- Foot of a bench instrument for cement paste. It carries a column at the back and a round glass plate, 95 mm across, on its flat top.
- Datum: the centre of the glass. The column's foot stands on the same top face, 38 mm wide, from 54 to 93 mm behind the datum.
- Two M8 × 20 socket screws, heads 13 mm across and 8 mm high, come up from below at 64 and 82 mm behind the datum. They must enter the foot by 11 to 14 mm, and nothing may touch the bench but the base.
- Load: 200 N down through the column, acting 7 mm in front of the datum.
- Room: 60 mm to each side and to the front, 110 mm to the back.
- Wet cement, wiped daily.
- 2,000 a year; patterns are affordable, dies are not.

A heavy, flat, cheap foot at this volume points to grey iron, sand cast, milled on both faces and painted.

A 107 mm disc leaves about 5 mm of flat top around the glass. A tail 50 mm wide runs to 98 mm behind the datum, just past the column's foot. The 200 N acts 7 mm in front of centre, well inside the front edge at 53 mm, so the stand cannot tip.

The thickness follows from the screws. A 9 mm deep counterbore hides the 8 mm head, and 8 mm of iron above it lets the M8 × 20 enter the foot by 12 mm, so the base is 17 mm thick.

A recess 5 mm deep and about 83 mm across leaves the disc standing on its rim and saves iron. The sides have 1.5° of draft and the recess more, so the pattern draws cleanly. Both faces carry 2.5 mm of stock for milling.

CAD program (CadQuery, mm):

```python
"""Base."""

import math

import cadquery as cq

DRAFT, CAST_R = 1.5, 3
STOCK = 2.5  # on the faces that are machined
BASE_D, BASE_T, BASE_CHAMFER = 107, 17, 0.8
TAIL_W, TAIL_END, TAIL_R = 50, 98, 12  # carries the column behind the glass
RECESS_D, RECESS_DEPTH = 84, 5  # the base stands on its rim
BOLT_YS = (64, 82)  # two M8 screws from below
BOLT_HOLE, BOLT_SINK_D, BOLT_SINK = 9, 15, 9


def base_plan():
    corners = cq.selectors.BoxSelector((-TAIL_W, 1, -1), (TAIL_W, TAIL_END + 1, 1))
    return (
        cq.Sketch()
        .circle(BASE_D / 2)
        .push([(0, TAIL_END / 2)])
        .rect(TAIL_W, TAIL_END)
        .reset()
        .clean()
        .vertices(corners)
        .fillet(TAIL_R)
        .reset()
        .faces()
        .val()
    )


def recess():
    """The hollow underneath, from the bottom of the stock."""
    height = RECESS_DEPTH + STOCK
    top_r = RECESS_D / 2 - height * math.tan(math.radians(5 * DRAFT))
    cone = cq.Solid.makeCone(RECESS_D / 2, top_r, height, pnt=cq.Vector(0, 0, -STOCK))
    return cq.Workplane(obj=cone).faces(">Z").edges().fillet(CAST_R)


def spline_tail(outline):
    """The outline with splines along the tail's right side and round its end."""
    edges = []
    for edge in outline.Edges():
        center = edge.Center()
        if center.x > 1 or center.y > TAIL_END - TAIL_R:
            edge = edge.transformGeometry(cq.Matrix())
        edges.append(edge)
    return cq.Wire.assembleEdges(edges)


def base_casting():
    """Parted at its top, with stock on both faces."""
    height = BASE_T + 2 * STOCK
    inset = height * math.tan(math.radians(DRAFT))
    plan = base_plan().moved(cq.Location((0, 0, BASE_T + STOCK)))
    top = plan.outerWire()
    # the lower outline is drawn about the middle of the plan
    middle = cq.Plane(origin=plan.Center(), xDir=(1, 0, 0), normal=(0, 0, 1))
    outline = middle.toLocalCoords(top).offset2D(-inset, "intersection")[0]
    bottom = outline.transformShape(middle.rG).moved(cq.Location((0, 0, -height)))
    body = cq.Solid.makeLoft([spline_tail(top), spline_tail(bottom)])
    return cq.Workplane(obj=body).cut(recess())


def level(z):
    """A flat face at a height, wider than the casting."""
    return cq.Face.makePlane(4 * TAIL_END, 4 * TAIL_END, cq.Vector(0, 0, z))


# seen from below, with y kept
underside = cq.Workplane(cq.Plane(origin=(0, 0, 0), xDir=(-1, 0, 0), normal=(0, 0, -1)))

result = (
    base_casting()
    .split(level(0))
    .solids(">Z")
    .split(level(BASE_T))
    .solids("<Z")
    .faces(">Z")
    .edges()
    .chamfer(BASE_CHAMFER)
    .copyWorkplane(underside)
    .pushPoints([(0, y) for y in BOLT_YS])
    .cboreHole(BOLT_HOLE, BOLT_SINK_D, BOLT_SINK)
)
```
